A survey drone's autopilot board, telemetry radio and modem need a common deck above the power board. With the autopilot board's middle as datum and y aft, four rubber mounts with M3 threads stand at (±26, −54) and (±36, 44) mm. The board is 54 × 100 mm, takes M3 screws at (±22.5, ±45.5) and must sit 8 mm above the deck's underside. The radio and the modem, each 14 × 56 mm, stand at (±36, 0). Everything has to go straight down through a hatch that is clear from −64 to 52 mm in y and ±46 mm across. The equipment weighs a little over 0.1 kg and may see 10 g, about 12 N. Yearly need: 40.

At 12 N strength hardly matters, so I want a light, flat plate that is quick to fit. It is 88 × 111.5 mm, which leaves 2 mm to the hatch on each side and still puts the radio and modem fully on metal. The corners have a 6 mm radius.

The sheet is 1.52 mm 5052-H32, laser-cut. This alloy is soft enough for self-clinching standoffs, which are pressed into four 4.2 mm holes and give the board its 8 mm. Those holes are drilled after cutting, because a clinched standoff needs a true, clean edge. The rear two set the deck's length: they are 6 mm from its rear edge, the least that this size needs. A deck of an even 111 mm would leave them only 5.5 mm, and the edge would bulge and the grip suffer. The extra 0.5 mm still leaves 0.5 mm to the hatch's limit there. No loose nuts lie under the deck, where nobody could reach them.

Four 3.4 mm holes take the screws into the rubber mounts, from above, so the whole deck lifts out through the hatch. A 36 × 56 mm opening under the board saves about 8 g.

The part in CadQuery (millimetres):

```python
"""Avionics deck. The autopilot board's middle, the brief's datum, is at y = 66 here; z = 0 is the deck's underside."""

import cadquery as cq

TRAY_T = 1.52
POWER_AT = (0, 61, -92)
POWER_HOLES = [(26, -49), (-26, -49), (36, 49), (-36, 49)]
DECK = [(44, 6), (44, 117.5)]  # the rear edge lies 6 mm behind the rear standoffs' middles, the least for clinching
CARRIER_Y = 66
CARRIER_HOLES = (45, 91)
STANDOFF_D = 4.2
SIDES = (1, -1)


def corners(width, length):
    return [(sx * width / 2, sy * length / 2) for sx in SIDES for sy in SIDES]


POWER_POSTS = [(POWER_AT[0] + x, POWER_AT[1] + y) for x, y in POWER_HOLES]
CLEAR = {2: 2.4, 3: 3.4, 4: 4.5, 5: 5.3}


def both_halves(half):
    return [*half, *((-x, y) for x, y in reversed(half))]


window = cq.Sketch().rect(36, 56).vertices().fillet(8)

result = (
    cq.Workplane("XY")
    .polyline(both_halves(DECK))
    .close()
    .extrude(TRAY_T)
    .edges("|Z")
    .fillet(6)
    .faces(">Z")
    .workplane(origin=(0, 0, 0))
    .pushPoints(POWER_POSTS)
    .hole(CLEAR[3])
    .faces(">Z")
    .workplane(origin=(0, CARRIER_Y, 0))
    .placeSketch(window)
    .cutThruAll()
    .faces(">Z")
    .workplane(origin=(0, CARRIER_Y, 0))
    .pushPoints(corners(*CARRIER_HOLES))
    .hole(STANDOFF_D)  # M3 self-clinching standoffs
)
```
